Join a tiny motor to the wire leg that carries it. Datum: the centre of the motor's front face, with z up along its axis, x away from the robot's middle and y forward.

The motor is a can Ø6 mm and 12 mm long. Its shaft stands out 4 mm below the datum and runs on the floor. On the top face are two solder terminals, 1.6 mm either side of the axis, which need to stay reachable.

The leg is a Ø0.9 mm wire, parallel to the axis at y = −4.6. It comes from above to z = 7.4, then bends square on a 2 mm radius and runs 4 mm toward −x.

The shaft's tip may be pushed sideways with 1 N. The motor must sit at the leg's angle without a jig, and come out for replacement. Indoor use; one off.

The motor's angle has to come from the leg, so the mount has a slot in which both the leg and its bent end seat. The slot has a vee floor that centres the wire, and opens upward and toward −x, so that the mount pushes on from below. The bent end stops it turning.

Around the can it is a saddle on the rear half, from z = 2.7 to the top, with a Ø6.3 bore that leaves 0.15 mm all round for glue. The open front lets a warmed motor come out. A lip over the top face, 0.9 mm thick, stops the can as the floor pushes it up; a Ø4.8 window in it keeps the terminals free.

A 3 mm thick lobe gives the wire its cover. Slot, bore and lip face different ways, and only one is made, so it is printed in PA12 powder and left unpainted.

The model, in build123d:

```python
"""Right motor mount. A saddle on the rear and outer side of the can, with a lip over the brush cap, and a slot in whose corner the leg and its toe seat."""

from math import sqrt
from build123d import *

GLUE = 0.05  # bond line on the face that a piece rests on
FIT = 0.15  # play on each side in printed sockets and slots, which the glue fills
LEAD_IN = 0.3
LOW = (Align.CENTER, Align.CENTER, Align.MIN)
MOTOR_D = 6.0
MOTOR_L = 12.0
MOUNT_ROWS = [  # height on the motor, centre outward, centre rearward, half width, half depth
    (2.7, 0.2, 0.3, 3.7, 3.7), (3.6, 0.5, 0.5, 4.2, 4.0), (4.8, 0.6, 0.8, 4.4, 4.2), (6.3, 0.5, 1.3, 4.5, 4.6), (7.8, 0.4, 1.3, 4.4, 4.6),
    (9.4, 0.3, 1.4, 4.3, 4.6), (10.8, 0.1, 1.5, 4.2, 4.5), (12.0, 0.0, 1.6, 4.0, 4.4), (12.9, 0.0, 2.0, 3.4, 3.9)]
MOUNT_FRONT, MOUNT_TURN, MOUNT_CORNER, MOUNT_WINDOW = 0.1, 10, 3.5, 4.8
SHOE_T, SHOE_FROM, SHOE_CORNER, SHOE_EDGE = 3.0, 5.6, 0.8, 0.6  # the lobe that takes the leg and its toe
WIRE_D = 0.9
LEG_BEHIND = 4.6
LEG_FROM = 7.4
TOE_L = 4.0  # bent square to the leg, it clocks the mount


def wire_slot(plane, corners):
    """A flat slot with a 90 degree vee for its floor. A bent wire, pushed home, centres in the vee along all its legs, whatever the slot's play."""
    with BuildPart() as slot:
        with BuildSketch(plane):
            Polygon(*corners, align=None)
            offset(amount=(WIRE_D / 2 + GLUE) * sqrt(2), kind=Kind.INTERSECTION)
        extrude(amount=WIRE_D / 2 + FIT, both=True, taper=45)
    return slot.part


low, high = MOUNT_ROWS[0][0], MOUNT_ROWS[-1][0]
with BuildPart() as shoe:
    with BuildSketch(Plane.XY.offset(SHOE_FROM)), Locations((SHOE_T / 2, -LEG_BEHIND)):
        RectangleRounded(TOE_L + SHOE_T / 2, SHOE_T, SHOE_CORNER, align=(Align.MAX, Align.CENTER))
    extrude(amount=high - SHOE_FROM)
    fillet(shoe.edges().group_by(Axis.Z)[0], SHOE_EDGE)
with BuildPart() as mount:
    for z, out, rear, a, b in MOUNT_ROWS:
        with BuildSketch(Plane.XY.offset(z)), Locations((out, -rear)):
            Ellipse(b, a, rotation=90)
    loft()
    with BuildSketch(Plane.YZ.rotated((0, 0, MOUNT_TURN))), Locations((MOUNT_FRONT, (low + high) / 2)):
        RectangleRounded(3 * MOTOR_D, high - low + LEAD_IN, MOUNT_CORNER, align=(Align.MAX, Align.CENTER))
    extrude(amount=MOTOR_D, both=True, mode=Mode.INTERSECT)
    add(shoe.part)
    Cylinder(MOTOR_D / 2 + FIT, MOTOR_L, align=LOW, rotation=(0, 0, 90), mode=Mode.SUBTRACT)
    Cylinder(MOUNT_WINDOW / 2, 2 * MOTOR_L, align=LOW, rotation=(0, 0, 90), mode=Mode.SUBTRACT)
    with Locations((0, 0, low)):
        Cone(MOTOR_D / 2 + FIT + LEAD_IN / 2, MOTOR_D / 2, 2 * LEAD_IN, align=LOW, rotation=(0, 0, 90), mode=Mode.SUBTRACT)
    corners = [(-2 * TOE_L, LEG_FROM), (0, LEG_FROM), (0, 2 * high), (-2 * TOE_L, 2 * high)]
    add(wire_slot(Plane.XZ.offset(LEG_BEHIND), corners), mode=Mode.SUBTRACT)
    with BuildSketch(Plane.YZ), Locations((-LEG_BEHIND, high)):
        RegularPolygon(WIRE_D / 2 + FIT + LEAD_IN, 4)
    extrude(amount=-2 * TOE_L, mode=Mode.SUBTRACT)

result = mount.part
```
